Two of these stand under the front of a parked trolley, so we need 100,000 a year.

Each sits on a straight, level steel tube of 16 mm diameter whose centre is 10.5 mm above the floor. The tube has a 3.3 mm hole through its lower wall, pointing down and 25° forward, to locate the foot. The wall is 1 mm thick.

The foot must keep the steel off indoor floors, and must not turn or creep along the tube when the trolley is dragged. At worst, when the loaded trolley is about to tip forward, each foot takes about 190 N. It goes on by hand, without tools or glue, after the tube is painted. Wet floors and street grit are normal.

A clip in plain polypropylene pushes on by hand and springs closed. Its shell is 1.6 mm thick and 20 mm long, and its 12 mm mouth lets it wrap about 260° of the 16 mm tube.

Friction alone would let it turn, so a peg of 3 mm diameter stands inside, opposite the mouth. It reaches 2 mm inward, through the 1 mm wall and into the hole, and stops both turning and sliding.

The hole points 25° off vertical, so the two runners are turned 25° from the peg to stand square on the floor. They are 8 mm apart, 1.6 mm thick, and reach 10.5 mm from the tube's centre. The load therefore goes straight from tube to floor.

The mould parts across the middle of the foot's length, with draft both ways.

CAD program (CadQuery, mm):

```python
"""Foot. A clip with two runners; its peg keeps it from turning or sliding.

The origin is on the tube's centre line, with Z along the tube. The peg points to -Y here;
on the trolley the runners point straight down, and the peg 25 degrees forward of them, toward -X.
"""

import cadquery as cq

ROOT_R = 0.6
DRAFT = 0.6
TUBE_D = 16
TUBE_R = TUBE_D / 2
FOOT_W = 20
FOOT_H = 10.5
FOOT_WALL = 1.6
FOOT_TRACK = 8
FOOT_MOUTH, FOOT_TURN, PEG_D, PEG_L = 12, 25, 3, 2

turn = cq.Location((0, 0, 0), (0, 0, 1), FOOT_TURN)
runners = [turn * cq.Location((x, -FOOT_H / 2, 0)) for x in (-FOOT_TRACK / 2, FOOT_TRACK / 2)]

section = (
    cq.Sketch()
    .circle(TUBE_R + FOOT_WALL)
    .push(runners)
    .rect(FOOT_WALL, FOOT_H)
    .reset()
    .circle(TUBE_R, mode="s")
    .push([(0, TUBE_D / 2)])
    .rect(FOOT_MOUTH, TUBE_D, mode="s")
    .reset()
    .clean()
    .vertices(">Y")
    .fillet(ROOT_R)
    .reset()
)

peg = (
    cq.Workplane("XZ")
    .workplane(offset=TUBE_R - PEG_L)
    .circle(PEG_D / 2)
    .extrude(PEG_L + FOOT_WALL / 2)
)

foot = (
    cq.Workplane("XY")
    .placeSketch(section)
    .extrude(FOOT_W / 2, taper=DRAFT)
    .mirror("XY", union=True)
    .union(peg)
)

result = foot
```
